Polyester film, 12 mm wide and 0.3 mm thick, is cut to length by a moving knife that rises past a fixed one. You are to design the moving knife. Heights are from the step that it stands on.
- The film's track has its floor at 58.2 mm. At rest the knife must stay below it. The stroke is 3 mm.
- The fixed edge is at 58.7 mm. The moving knife's flat side passes it with 0.02 mm clearance and also lies on the carrier's seat.
- Near the track it runs in an opening 16.1 × 4.05 mm.
- On the side away from the fixed knife a punch moves up and down, 4.5 mm from the fixed knife's face. Knife and screw heads must stay clear of it.
- The carrier can be tapped over 32 mm above the step, and is 9 mm thick there.
- About 1,800 cuts an hour, with some 250 N each.
- It will be reground. 40 a year.

Film is abrasive and the clearance is only 0.02 mm, so the edge must stay sharp and the flat side true. I take D2, sawn from flat stock, drilled soft and then hardened. Faces, flanks and bevel are ground afterwards, which removes any warp.

The knife is 58 × 16 × 4 mm. Its edge rests 0.2 mm below the track's floor and rises to 61 mm, 2.3 mm past the fixed edge. At 16 mm it is 2 mm wider than the film on each side.

The edge is the corner between the flat side and the top. The top falls away from it at 30°, which leaves a strong 60° edge that is sharpened on one plain face.

Two countersunk M4 holes, 9 and 24 mm up, let the heads lie flush. The lower end is square and bears on the step, so the screws carry no cutting force.

The model, in OpenSCAD:

```openscad
// Strip cutter, drawn lying on its flat side: y is the height above the carrier's step, on which its lower end bears.

$fn = 96;

CLEAR = [[3, 3.4], [4, 4.5], [5, 5.5], [6, 6.6], [8, 9], [10, 11], [12, 13.5], [16, 17.5]];
CUTTER_W = 16;
CUTTER_EDGE = 4;
CUTTER_L = 58;
CUTTER_RELIEF = 30;
CUTTER_SCREWS = [[0, 9], [0, 24]];
eps = 0.01;


// ISO 10642 seats in an upper face.
module countersink(d, face, back, at) {
    clear = lookup(d, CLEAR);
    head = 2.24 * d;
    for (p = at)
        translate(p)
            turned([
                [0, back - eps],
                [clear, back - eps],
                [clear, face - (head - clear) / 2],
                [head, face],
                [head, face + eps],
                [0, face + eps]
            ]);
}


// Revolves a profile of [diameter, z].
module turned(profile) {
    rotate_extrude()
        polygon([for (p = profile) [p[0] / 2, p[1]]]);
}


module cutter() {
    heel = CUTTER_L - CUTTER_EDGE * tan(CUTTER_RELIEF);
    difference() {
        rotate([90, 0, 90])
            linear_extrude(height = CUTTER_W, center = true)
                polygon([[0, 0], [CUTTER_L, 0], [heel, CUTTER_EDGE], [0, CUTTER_EDGE]]);
        countersink(4, CUTTER_EDGE, 0, CUTTER_SCREWS);
    }
}

cutter();
```
